In a 12 kV vacuum interrupter the fixed contact is carried by a stem, which also leads its current out to a terminal. Measure from the outer face of the interrupter's metal end cap.

- End cap: 1.5 mm thick, hole 32.1 mm, brazed vacuum-tight to the stem.
- Contact: its back is 75 mm inside, with a socket 12 mm wide and 3 mm deep; brazed on.
- Terminal: a flat copper tongue at 22 mm outside, with a 13 mm hole. An M12 bolt comes through it and reaches 34 mm into the stem.
- Over the cap lie 4 mm of silicone, then cast resin, which shrinks as it sets and may grip the interrupter only by this stem.
- 630 A continuously, 25 kA for 4 s; contact force 2,400 N.
- High vacuum inside for life.
- 3,600 a year.

Oxygen-free copper is the choice here, because ordinary copper can give off gas in the brazing furnace and later in the vacuum. The stem is round all along, so it is turned from bar.

The shank is 28 mm thick. Its weakest section is beside the M12 thread, with 616 - 113 = 503 mm². There 630 A is 1.25 A/mm², and 25 kA for 4 s, or 50 A/mm², warms it by about 60 K.

Outside the cap is a head of 38 mm diameter and 22 mm height. Its shoulder rests on the cap and sets the stem's depth. The upper 18 mm stand clear of the silicone, and that is where the resin grips. Its end face gives the terminal about 1,000 mm² and is silvered.

A 32 mm neck leaves 0.05 mm a side for the braze in the cap. At the other end an 11.9 mm pilot centres the contact.

The thread is 41 mm deep, so the bolt can't bottom. The hole is blind and keeps 8 mm of copper between air and vacuum.

CAD program (CadQuery, mm):

```python
"""Fixed stem, with its contact end down. The outer face of the end cap is at z = BOTTLE_H, not at z = 0."""

from math import radians, tan
import cadquery as cq

BOTTLE_H = 184
CONTACT_T = 8
CONTACT_Z = 101
SHANK_D = 28
NECK_D, NECK_L, HEAD_D, HEAD_Z = 32, 4, 38, 206
FIXED_THREAD_L = 41
PILOT_D = 12
PILOT_L = 3
COUNTERSINK = 0.3
PITCH = {3: 0.5, 4: 0.7, 5: 0.8, 6: 1, 8: 1.25, 10: 1.5, 12: 1.75}
TAP_DRILL = {3: 2.5, 4: 3.3, 5: 4.2, 6: 5, 8: 6.8, 10: 8.5, 12: 10.2}


def turn(*corners):
    """Revolves a closed outline of (radius, height) about the z axis."""
    return cq.Workplane("XZ").polyline(corners).close().revolve(360, (0, 0), (0, 1))


def tapped(d, length, point=140):
    """A blind thread along the z axis; the tap drill goes three pitches further."""
    r, core, floor = d / 2, TAP_DRILL[d] / 2, length + 3 * PITCH[d]
    return turn((0, 0), (r + COUNTERSINK, 0), (r, COUNTERSINK), (r, length), (core, length), (core, floor), (0, floor + core / tan(radians(point / 2))))


def contact_pilot(seat, way):
    """The spigot of a stem that centres its contact for brazing."""
    r, tip = PILOT_D / 2 - 0.05, seat + way * (PILOT_L - 0.1)
    return (r, seat), (r, tip - way * 0.5), (r - 0.5, tip), (0, tip)


seat, r, neck, head, throat = CONTACT_Z + CONTACT_T, SHANK_D / 2, NECK_D / 2, HEAD_D / 2, BOTTLE_H - NECK_L
stem = turn((0, HEAD_Z), (head, HEAD_Z), (head, BOTTLE_H), (neck, BOTTLE_H), (neck, throat), (r, throat + r - neck), (r, seat), *contact_pilot(seat, -1))
thread = tapped(12, FIXED_THREAD_L).rotate((0, 0, 0), (1, 0, 0), 180).translate((0, 0, HEAD_Z))

result = stem.cut(thread)
```
